This arm carries one motor of a folding quadcopter, and its landing leg. Datum: fold axis at the root's underside; x toward the motor, z up; millimetres.

- Turns on a 5.2 post, 109° toward +y, in a slot from z -0.2 to 8.0. Open, the slot's end stops the root, 7.5 wide; folded, the slot stays clear, and the shell's flank stops the motor cup, 9 from the motor's axis on the +y side. The shell ends near x 6 with the arm open, and near x 16 with it folded.
- A sprung cam, 7.7 across, rests at z 4.2. Its two opposite lobes are 1 high with 25° ramps; it must hold the arm at both ends.
- Motor: axis x 76, foot z 4, 15.4 across, three M1.6 screws on a 9.5 circle, one of them outboard, leads 5.6 inboard. Its shaft ends 0.6 below the foot; its bell, 17.8 across, turns above z 6.6.
- Four 0.7 wires run from the cup and leave under the eye.
- Aerial, 1.6 x 30, upright in the leg.
- Underside covers fasten 13 and 46 inboard of the motor, at z -0.6.
- Ground: z -49.3. Landing: 20 N upward there.
- Thrust 1.2 N; motor reaction 14 mN m.
- 100,000 a year, outdoors, 0 to 40 °C.

The landing sizes this arm, not the flight: 20 N at the foot, 88 mm from the axis, puts 1.8 N m on the hinge, while thrust adds only 0.09 N m. It is one ABS injection moulding, so bar, motor cup, leg and hinge eye need no joints.

The bar is a channel open below, where the wires are laid in before the covers close it. It deepens from 8.4 mm at the motor to about 11 mm near the root, and its side walls grow from 1.0 to 1.9 mm toward the hinge. A solid web beside the eye backs the face that meets the slot's end.

The eye's floor carries two raised lands with 25° ramps. The cam rides over them between the two stops, and slides down a ramp into each.

The leg tapers toward the foot. Its channel for the aerial opens toward the hinge, so a slide can draw it. The cover bosses are tied to one wall only, which leaves the other side free for the wires.

The part in CadQuery (millimetres):

```python
"""Front left arm."""

import math
import cadquery as cq

WALL = 1.0
DRAFT, TAPER, SHUT_OFF = 0.7, 1, 3  # degrees, on walls, on round bosses and bores, and on notches where the mould's halves meet
LEAD_IN = 0.3  # chamfer at the mouth of a close fit
SMALL_PILOT = 1.1
SMALL_BOSS = 3.2
ROTOR_X, ROTOR_Y = 95, 67
FRONT_HINGE = (25, -37.5, 49.3)
FRONT_FOLD = 109
FRONT_LENGTH = math.dist(FRONT_HINGE[:2], (ROTOR_X, -ROTOR_Y))
ARM_HALF, ROOT_TOP, EYE_D = 3.75, 7.8, 10.2
FRONT_STEP = (16.6, 0.9, 17.3)
ARM_TOP, ARM_BOTTOM, ARM_TAPER = (4.2, 9), (-4.2, -2.4), 60
CUP_D, CUP_TOP, CUP_DECK, MOTOR_SEAT = 17.9, 5.8, 2.8, 4
COVER_SCREWS = (-13, -46)
COVER_BOSS_Z = -0.6
ROOT_WALL, ROOT_RUN_OUT = 1.9, (-62, -56)  # the walls thicken toward the hinge, where a landing bends them most
LEG_TOP, LEG_SHOULDER, LEG_FOOT = 1.7, -4.2, -FRONT_HINGE[2]
LEG_HEAD, LEG_TOE = (8.6, 15.2, -4.9, 4.9), (9.3, 14.8, 0.3, 7)
LEG_WINDOW = (5.2, 2.8, -1.6, 0.7)
POST_D = 5.2
WIRE_ROOM = 2.1
CAM_SEAT = 4
CAM_D = 7.7
LOBE, LOBE_CREST, LOBE_RAMP, DETENT_LEAD = 1, 8, 25, 5  # height, then degrees of turn: at each stop the cam is still on its ramp, and it draws the arm home from 20 degrees off
ROOT_WEB = (6.9, 3, 12)
BASE_D = 15.4
MOTOR_PCD = 9.5
LEAD_HOLE_R = 5.6

FORWARD = cq.Location(cq.Plane.named("XZ"))
LEFTWARD = cq.Location(cq.Plane.named("YZ"))


def tan(degrees):
    return math.tan(math.radians(degrees))


def oblong(x0, x1, y0, y1, cut=0):
    return [(x1, y0, cut), (x1, y1, cut), (x0, y1, cut), (x0, y0, cut)]


def polygon(points):
    return [(a, b, 0) for a, b in points]


def inset(corners, by):
    """The outline moved inward by so much."""
    moved = []
    for a, (x, y, cut), b in zip([corners[-1], *corners], corners, [*corners[1:], corners[0]]):
        arrive, leave = math.atan2(y - a[1], x - a[0]), math.atan2(b[1] - y, b[0] - x)
        half_turn = math.remainder(leave - arrive, math.tau) / 2
        reach = by / math.cos(half_turn)
        moved.append((
            x - reach * math.sin(arrive + half_turn),
            y + reach * math.cos(arrive + half_turn),
            cut and max(cut - by * math.tan(half_turn), 0.2),
        ))
    return moved


def ring(corners, z=0):
    """The outline as a wire at height z, or at one height for each corner."""
    heights = z if isinstance(z, (list, tuple)) else [z] * len(corners)
    points = [cq.Vector(x, y, h) for (x, y, _), h in zip(corners, heights)]
    ways = [(b - a).normalized() for a, b in zip(points, points[1:] + points[:1])]
    edges = []
    for k, (point, (_, _, cut)) in enumerate(zip(points, corners)):
        after = (k + 1) % len(points)
        if cut:
            edges.append(cq.Edge.makeTangentArc(point - ways[k - 1] * cut, ways[k - 1], point + ways[k] * cut))
        edges.append(cq.Edge.makeLine(point + ways[k] * cut, points[after] - ways[k] * corners[after][2]))
    return cq.Wire.assembleEdges(edges)


def skin(*rings):
    return cq.Workplane(obj=cq.Solid.makeLoft(list(rings), True))


def prism(corners, z0, z1, draft=DRAFT, on=cq.Location(), true_at=None):
    """The outline drawn from z0 to z1, narrowing by the draft as it goes; it has its own size at z0, or at true_at."""
    start, way = z0 if true_at is None else true_at, math.copysign(tan(draft), (z1 - z0) * draft)
    return skin(*(ring(inset(corners, (z - start) * way), z).moved(on) for z in (z0, z1)))


def pin(d, z0, z1, x=0, draft=TAPER):
    """A round boss or hole, d across at z0, narrowing by the draft toward z1."""
    length = z1 - z0
    return cq.Workplane(obj=cq.Solid.makeCone(d / 2, d / 2 - length * tan(draft), length, cq.Vector(x, 0, z0), cq.Vector(0, 0, 1)))


def side_view(points, half=12):
    return cq.Workplane("XZ").polyline(points).close().extrude(half, both=True)


def arm_line(heights, x):
    """Height of an arm's top or underside at x from the motor."""
    return heights[0] - (heights[1] - heights[0]) * x / ARM_TAPER


def under_arm(length, step):
    """All that lies under an arm: below its root up to the slanted ramp, and below the sloping underside beyond."""
    _, slant, start = step
    ramp = skin(*(
        ring(polygon([(-20, -14), (start + run - 14 * slant, -14), (start + run + 14 * slant, 14), (-20, 14)]), z)
        for run, z in ((2.7, -3.5), (0, 0))
    ))
    return side_view([
        (-20, -70),
        (length + 40, -70),
        (length + 40, arm_line(ARM_BOTTOM, 40)),
        (-20, arm_line(ARM_BOTTOM, -20 - length)),
    ], 40).union(ramp)


def leg_plan(z):
    """The leg's section at that height, from the motor's axis; its flanks close toward the outside."""
    share = (z - LEG_SHOULDER) / (LEG_FOOT - LEG_SHOULDER)
    x0, x1, y0, y1 = (a + (b - a) * share for a, b in zip(LEG_HEAD, LEG_TOE))
    return [(x1, y0 + 0.15, 1.1), (x1, y1 - 0.15, 1.1), (x0, y1, 0), (x0, y0, 0)]


def leg_pocket(inside, depth, top):
    """The channel in the leg's inner side, inside from its flanks and depth short of its outer face."""
    def section(z):
        (x1, _, _), _, (x0, y1, _), (_, y0, _) = leg_plan(z)
        tilt = 0.1 if z < top else -0.1
        return ring(polygon([
            (x1 - depth, y0 + inside + 0.12),
            (x1 - depth, y1 - inside - 0.12),
            (x0 - 2, y1 - inside + 0.03),
            (x0 - 2, y0 + inside - 0.03),
        ]), [z + tilt, z + tilt, z, z])
    return skin(section(LEG_FOOT + inside + 0.3), section(top))


def leg_rebate():
    """The seat of the leg's cover."""
    def section(z):
        _, _, (x0, y1, _), (_, y0, _) = leg_plan(z)
        return ring(oblong(x0 - 1, x0 + WALL, y0 + WALL, y1 - WALL), z)
    return skin(section(LEG_FOOT + 1.1), section(LEG_SHOULDER - 0.5))


def leg_hollow():
    """The channel, its cover's seat, and the antenna lead's way into the motor cup."""
    neck = prism(oblong(-2.2, 2.2, LEG_SHOULDER - 2, -1, 0.5), 6, LEG_HEAD[1] - 1.8, 1, LEFTWARD, LEG_HEAD[0])
    return leg_pocket(1.4, 1.5, LEG_SHOULDER - 1).union(leg_rebate()).union(neck)


def leg_window():
    width, height, z, depth = LEG_WINDOW
    outline = oblong(-width / 2, width / 2, z - height / 2, z + height / 2, 0.5)
    return prism(outline, LEG_HEAD[1] + 1, LEG_HEAD[1] - depth, 5, LEFTWARD, LEG_HEAD[1])


def channel_plan(start, end, motor):
    """The wire channel from below; motor is where the motor's axis lies."""
    narrow, wide = ARM_HALF - ROOT_WALL, ARM_HALF - WALL
    side = [(start, narrow), (motor + ROOT_RUN_OUT[0], narrow), (motor + ROOT_RUN_OUT[1], wide), (end, wide)]
    return polygon([*((x, -y) for x, y in side), *reversed(side)])


def arm_hollow(length):
    """The wire channel, the room under the motor, and the wires' way out beside the eye; a web is left where the stop bears."""
    web, web_low, web_end = ROOT_WEB
    top = lambda x: arm_line(ARM_TOP, x - length) - WALL
    knee = length - ARM_TAPER * (ROOT_TOP - ARM_TOP[0]) / (ARM_TOP[1] - ARM_TOP[0])
    channel = prism(channel_plan(web, length - 6, length), -6, 10, true_at=0).intersect(side_view([
        (0, -6),
        (length, -6),
        (length, CUP_DECK - 0.1),
        (length - 9, CUP_DECK - 0.1),
        (length - 12, top(length - 12)),
        (knee, top(knee)),
        (web_end, top(knee)),
        (web + 0.4, web_low),
        (0, web_low),
    ]))
    way_out = prism(
        polygon([(-8, -8), (5.7, -8), (5.7, -2.7), (web + 0.6, -1.5), (web + 0.6, 0.6), (-8, -0.6)]),
        -6, WIRE_ROOM, SHUT_OFF, true_at=WIRE_ROOM,
    ).cut(pin(POST_D + 2, -6, WIRE_ROOM + 1, draft=-TAPER))
    return channel.union(pin(CUP_D - 2 * WALL, -6, CUP_DECK, length)).union(way_out)


def eye_bore():
    lead_in = pin(POST_D + 0.2 + 2 * LEAD_IN + 0.2, -0.1, LEAD_IN + 0.1, draft=45)
    return pin(POST_D + 0.22, -0.5, CAM_SEAT).union(lead_in)


def ramp_lobe(flat, crest, foot, inner, outer):
    """A helical lobe: level at crest between the angles of flat, and sloping to foot on both sides."""
    steps = [k / 5 for k in range(7)]
    rows = [
        *((flat[0] - LOBE_RAMP * k, k) for k in reversed(steps)),
        *((flat[0] + (flat[1] - flat[0]) * k / 3, 0) for k in (1, 2)),
        *((flat[1] + LOBE_RAMP * k, k) for k in steps),
    ]
    sections = [
        ring(oblong(inner - 0.3, outer + 0.3, foot - 0.5, crest + (foot - crest) * k))
        .moved(cq.Location((0, 0, 0), (0, 0, 1), angle) * FORWARD)
        for angle, k in rows
    ]
    tube = cq.Workplane(origin=(0, 0, -3)).circle(outer).circle(inner).extrude(11)
    return skin(*sections).intersect(tube)


def arm(length, step, fold):
    start, slant, _ = step

    # Bar, with the root let down behind a slanted step
    body = (
        prism(oblong(0, length, -ARM_HALF, ARM_HALF), -5, 11, true_at=0)
        .intersect(side_view([(-1, -6), (length, -6), (length, ARM_TOP[0]), (-1, arm_line(ARM_TOP, -1 - length))]))
        .faces(">Z").edges().filter(lambda e: e.Length() > length / 2).fillet(0.6)
        .cut(prism(polygon([(-5, -6), (start - 6 * slant, -6), (start + 6 * slant, 6), (-5, 6)]), ROOT_TOP, 12, -25))
    )

    # Eye and motor cup
    body = (
        body.union(pin(EYE_D, 0, ROOT_TOP))
        .union(pin(CUP_D, -5, CUP_TOP, length))
        .cut(under_arm(length, step))
    )

    # Leg
    head = [(x - 1.5 * (k > 1), y, cut) for k, (x, y, cut) in enumerate(leg_plan(LEG_SHOULDER))]
    leg_head = skin(
        ring(head, LEG_SHOULDER),
        ring(inset(head, 0.15), LEG_TOP - 0.9),
        ring(inset(head, 0.45), LEG_TOP - 0.25),
        ring(inset(head, 1), LEG_TOP),
    )
    leg = skin(
        ring(inset(leg_plan(LEG_FOOT), 0.6), LEG_FOOT),
        ring(leg_plan(LEG_FOOT + 0.7), LEG_FOOT + 0.7),
        ring(leg_plan(LEG_SHOULDER), LEG_SHOULDER),
    )
    body = (
        body.union(leg_head.translate((length, 0, 0)))
        .union(leg.translate((length, 0, 0)))
        .cut(leg_hollow().translate((length, 0, 0)))
        .cut(leg_window().translate((length, 0, 0)))
        .cut(arm_hollow(length))
    )

    # Cam cup, the lands that the cam rides over between the open and the folded arm, and the bore
    edge = LOBE_CREST / 2 + LOBE_RAMP - DETENT_LEAD
    lobe = ramp_lobe((edge - fold, -edge), CAM_SEAT, CAM_SEAT - LOBE, POST_D / 2 - 0.2, CAM_D / 2 + 0.3)
    body = (
        body.cut(pin(CAM_D + 0.2, CAM_SEAT - LOBE, ROOT_TOP + 1, draft=-DRAFT))
        .union(lobe)
        .union(lobe.rotate((0, 0, 0), (0, 0, 1), 180))
        .cut(eye_bore())
    )

    # Motor seat with its holes
    holes = (
        cq.Workplane(origin=(length, 0, CUP_DECK - 0.2))
        .circle(4.6 / 2)
        .pushPoints([(-LEAD_HOLE_R, 0)]).circle(2.8 / 2)
        .polarArray(MOTOR_PCD / 2, 0, 360, 3).circle(1.8 / 2)
        .extrude(MOTOR_SEAT - CUP_DECK + 0.4)
    )
    body = body.cut(pin(BASE_D + 0.3, MOTOR_SEAT, CUP_TOP + 1, length, -TAPER)).cut(holes)

    # Bosses for the cover, tied to one wall so that the wires pass along the other
    for x in COVER_SCREWS:
        ceiling = arm_line(ARM_TOP, x + 2) - WALL / 2
        tie = oblong(length + x - 0.5, length + x + 0.5, 0, ARM_HALF - 0.5)
        body = (
            body.union(pin(SMALL_BOSS - 0.1, COVER_BOSS_Z, ceiling, length + x, -TAPER))
            .union(prism(tie, COVER_BOSS_Z + 0.2, ceiling, -DRAFT))
            .cut(pin(SMALL_PILOT + 0.06, COVER_BOSS_Z, COVER_BOSS_Z + 3.8, length + x, DRAFT))
        )
    return body


result = arm(FRONT_LENGTH, FRONT_STEP, FRONT_FOLD)
```
